Four LEDs behind a module port have to show at the front panel, past a heat sink. Sizes in mm: back from the port's mouth, up from the board, sideways from the centre.

- LEDs: at 64.35, ±2.025 and ±6.075, up to 1 high.
- Panel window: 11.0 to 14.5 up, 16.5 wide; light ends at 2.8.
- Sink: channels 3.05 wide in line with the LEDs, from 13.5 to 58.1. Moving parts in them reach 12.25 up.
- Port: roof 9.65 up, rear wall's outer face at 58.55. A 0.25 thick upright on the roof, rear face at 12.5, has an eye 1.45 wide, from 10.4 to 11.7 up.
- A support, pushed on from behind afterwards, has 2.8 wide seats round the legs, an underside 2.7 up, and a ledge on the centre line 7.95 up.
- Thumb push 10 N; up to 85 °C. 200,000 a year.

One moulding replaces four loose rods. Clear polycarbonate carries the light and keeps a wide margin at 85 °C.

The rods are 2.5 mm thick, which leaves 0.27 mm a side in the channels, and run 0.35 mm above the sink's moving parts. A bend of 6 mm radius turns the light forward, and a 6° slope brings it down to the window. The legs lean 9°, because the mould parts along the middle of the rods and upright legs would have no draft.

Two crossbars join the rods. The front one has two stems on the roof, the rear one a single stem on the support's ledge. That stem sits just behind the rear wall, which stops a forward pull.

At the front, a toe slides back into the upright's eye and holds the pipe down. The foot's shoulder meets the upright below the eye and takes a push on the lenses, to be tested at 10 N. Heels, 1.3 mm thick, reach back under the support and end 0.15 mm above the tallest LED.

The part in FreeCAD (millimetres):

```python
"""Light pipe. Four rods, whose heels hang over the host's LEDs, on two crossbars, whose stems stand on the roof and the support.

The port's mouth is at x = 0, and what lies behind it has negative x. Heights count from the port's underside, 0.35 above the board.
"""

from math import cos, radians, sin, tan
import FreeCAD as App
import Part
from FreeCAD import Vector

T = 0.25
CORNER = 0.15
PORT_H = 8.8
ROOF = PORT_H + 2 * T
STOP_X = -47.9
REAR_X = STOP_X - 10.4 - T  # outer face of the port's rear wall
SINK_FRONT = -13.5
FIN_W = 1
CHANNEL = 3.05
CHANNELS = 4
ROD_D, ROD_PITCH, ROD_Z, ROD_END = 2.5, CHANNEL + FIN_W, 13.5, -2.8
ROD_SPAN = (CHANNELS - 1) * ROD_PITCH
LEG_X, LEG_LEAN, ELBOW_R, SLOPE, SLOPE_R = REAR_X - 5.8, 9, 6, 6, 10
PLAY, DRAFT = 0.15, 1  # beside a moulded face, and along the mould's pull
BAR, FRONT_BAR_X = 1.4, -11.1
FRONT_BAR_Z = ROD_Z - (FRONT_BAR_X - SINK_FRONT) * tan(radians(SLOPE))
REAR_BAR_X, REAR_BAR_Z, REAR_BAR_L = REAR_X - PLAY - BAR / 2, 13.2, 15.4
HEEL_Z = 2.1
HEEL_T = 1.3
HEEL_L = 2.2
HEEL_W = 2.3
STAPLE_X = -12.5
TOE_L, TOE_W, TOE_Z, TOE_H, TOE_DRAFT = 0.8, 1.3, 0.9, 1, 2
SCREEN_TOP = 7.6


def rod_path():
    """The middle of a rod, in x and z; it runs on past the heel and the lens."""
    lean, slope = tan(radians(LEG_LEAN)), tan(radians(SLOPE))
    elbow_x = LEG_X + (ROD_Z - HEEL_Z) * lean
    # from each corner to the ends of its arc
    elbow = ELBOW_R * tan(radians((90 - LEG_LEAN) / 2))
    bend = SLOPE_R * tan(radians(SLOPE / 2))

    # start, middle and end of each arc
    half = radians((90 - LEG_LEAN) / 2)
    elbow_start = Vector(elbow_x - elbow * sin(radians(LEG_LEAN)), 0, ROD_Z - elbow * cos(radians(LEG_LEAN)))
    elbow_end = Vector(elbow_x + elbow, 0, ROD_Z)
    elbow_mid = elbow_end + Vector(-ELBOW_R * sin(half), 0, ELBOW_R * (cos(half) - 1))
    half = radians(SLOPE / 2)
    bend_start = Vector(SINK_FRONT - bend, 0, ROD_Z)
    bend_mid = bend_start + Vector(SLOPE_R * sin(half), 0, SLOPE_R * (cos(half) - 1))
    bend_end = Vector(SINK_FRONT + bend * cos(radians(SLOPE)), 0, ROD_Z - bend * sin(radians(SLOPE)))

    return Part.Wire([
        Part.LineSegment(Vector(LEG_X - lean, 0, HEEL_Z - 1), elbow_start).toShape(),
        Part.Arc(elbow_start, elbow_mid, elbow_end).toShape(),
        Part.LineSegment(elbow_end, bend_start).toShape(),
        Part.Arc(bend_start, bend_mid, bend_end).toShape(),
        Part.LineSegment(bend_end, Vector(ROD_END + 1, 0, ROD_Z - (ROD_END + 1 - SINK_FRONT) * slope)).toShape(),
    ])


def tapered_block(top, length, width, height, draft):
    """A block that hangs from the middle of its top face and narrows downwards on all four sides."""
    inset = height * tan(radians(draft))
    block = Part.makeWedge(
        -length / 2, 0, -width / 2, -width / 2 + inset, -length / 2 + inset,
        length / 2, height, width / 2, width / 2 - inset, length / 2 - inset,
    )
    # a wedge narrows along y
    block.rotate(Vector(0, 0, 0), Vector(1, 0, 0), -90)
    block.translate(top)
    return block


def foot_blank():
    """The tapered web between the middle rods, from which the light pipe's foot is cut."""
    length = FRONT_BAR_X + BAR / 2 - STAPLE_X + TOE_L + PLAY
    return tapered_block(Vector(FRONT_BAR_X + BAR / 2 - length / 2, 0, ROD_Z), length, TOE_W, ROD_Z - ROOF, TOE_DRAFT)


path = rod_path()
first = path.Edges[0]
profile = Part.Wire(Part.makeCircle(ROD_D / 2, first.valueAt(first.FirstParameter), first.tangentAt(first.FirstParameter)))
# the rod is cut off flat at the heel and at the lens
rod_room = Part.makeBox(
    ROD_END - LEG_X + HEEL_L, 2 * ROD_D, ROD_Z + ROD_D - HEEL_Z, Vector(LEG_X - HEEL_L, -ROD_D, HEEL_Z)
)
heel = Part.makeBox(HEEL_L + HEEL_W / 2, HEEL_W, HEEL_T, Vector(LEG_X - HEEL_L, -HEEL_W / 2, HEEL_Z - HEEL_T))
heel = heel.makeFillet(2 * CORNER, [e for e in heel.Edges if abs(e.tangentAt(e.FirstParameter).z) > 0.9])
rod = path.makePipeShell([profile], True, False).common(rod_room).fuse(heel)

# foot: its toe passes through the staple, and its shoulder butts on the staple's root
tip, shoulder, back = STAPLE_X - TOE_L, STAPLE_X + T + PLAY, FRONT_BAR_X - BAR / 2
outline = [(0, 0), (0, ROD_Z - ROOF), (back, ROD_Z - ROOF), (back, TOE_Z + TOE_H), (STAPLE_X, TOE_Z + TOE_H),
           (tip, TOE_Z + TOE_H - PLAY), (tip, TOE_Z), (shoulder, TOE_Z), (shoulder, 0), (0, 0)]
foot = (
    Part.Face(Part.makePolygon([Vector(x, -TOE_W, ROOF + z) for x, z in outline]))
    .extrude(Vector(0, 2 * TOE_W, 0))
    .common(foot_blank())
)

pipe = [rod.translated(Vector(0, i * ROD_PITCH - ROD_SPAN / 2, 0)) for i in range(CHANNELS)]
for x, z, length, stems, seat_z in (
    (FRONT_BAR_X, FRONT_BAR_Z, ROD_SPAN, (-ROD_PITCH, ROD_PITCH), ROOF),
    (REAR_BAR_X, REAR_BAR_Z, REAR_BAR_L, (0,), SCREEN_TOP),
):
    pipe.append(Part.makeBox(BAR, length, BAR, Vector(x - BAR / 2, -length / 2, z - BAR / 2)))
    for y in stems:
        pipe.append(tapered_block(Vector(x, y, z - BAR / 2), BAR, BAR, z - BAR / 2 - seat_z, DRAFT))

result = pipe[0].multiFuse(pipe[1:] + [foot]).removeSplitter()
Part.show(result)
```
